Under a small drone's frame hangs a battery, 82 × 36, on which the craft lands; this part lies 6 mm below the frame, holds the pack and passes on a 500 N landing blow, which arrives through two rubber rails 8 wide, centred at x ±12.5. From its centre (x left, y rear, mm), spacers meet it on M3 screws at (±13.5, ±69) and on countersunk M2 screws at x ±12.5, y −22.5, 3.5 and 33.5, whose heads may not stand out under the rubber. In flight the pack covers y −17 to 65. Four screw heads in the frame at (±15.25, ±15.25) must stay reachable with a straight driver from below until the rubber goes on, and 200 carriers are needed each year.

Since the rubber rails lie in line with the six middle spacers, the plate only bridges gaps of 26 to 35.5 above the pack in flight and can be thin: 2 mm phenolic laminate, routed. On the corner spacers alone, even a solid 33 × 2 section would see about 485 MPa.

The outline is 33 × 145. Countersinks of 4.48 take the M2 heads flush and go 1.14 deep, leaving 0.86 below them.

Three windows save weight. None lies between y −32 and 9, because the pack's front edge strikes there, between the first two spacer pairs. Open notches, 4 wide, give the driver its way to the frame's screws. The middle window is only 14 wide, which keeps 6.25 of rail beside a notch. The notch roots remain the most stressed places, so a landing test should look there first.

CAD program (build123d, mm):

```python
"""Battery carrier. Its countersunk face, here the upper one, is turned to the pack: the heads of the middle screws lie flush, under the pad."""

from build123d import *

M2_CLEAR = 2.2
M3_CLEAR = 3.2
BODY_W, BODY_L, BODY_CORNER_R = 33, 145, 3
CARRIER_T = 2
BODY_POST_X, BODY_POST_Y = 13.5, 69
MIDDLE_SPACER_X, MIDDLE_SPACER_YS = 12.5, (-22.5, 3.5, 33.5)
CARRIER_WINDOWS = ((-47, 17, 30), (19, 14, 20), (50, 17, 24))
KEY_NOTCH = 4  # in the carrier's edges, for a straight driver on each stack screw
WINDOW_R = 4
M2_CSK_D = 4.48
STACK_PITCH = 30.5


def four(x, y):
    return [(x, -y), (-x, -y), (-x, y), (x, y)]


BODY_POSTS = four(BODY_POST_X, BODY_POST_Y)
MIDDLE_SPACERS = [(side * MIDDLE_SPACER_X, y) for y in MIDDLE_SPACER_YS for side in (1, -1)]
STACK_HOLES = four(STACK_PITCH / 2, STACK_PITCH / 2)

with BuildPart() as plate:
    with BuildSketch():
        RectangleRounded(BODY_W, BODY_L, BODY_CORNER_R)
        for y, width, length in CARRIER_WINDOWS:
            with Locations((0, y)):
                RectangleRounded(width, length, WINDOW_R, mode=Mode.SUBTRACT)
        for x, y in STACK_HOLES:
            SlotCenterPoint((2 * x, y), (x, y), KEY_NOTCH, mode=Mode.SUBTRACT)
    extrude(amount=CARRIER_T)
    with Locations(*BODY_POSTS):
        Hole(M3_CLEAR / 2)
    with Locations(*((x, y, CARRIER_T) for x, y in MIDDLE_SPACERS)):
        CounterSinkHole(M2_CLEAR / 2, M2_CSK_D / 2, counter_sink_angle=90)

result = plate.part
```
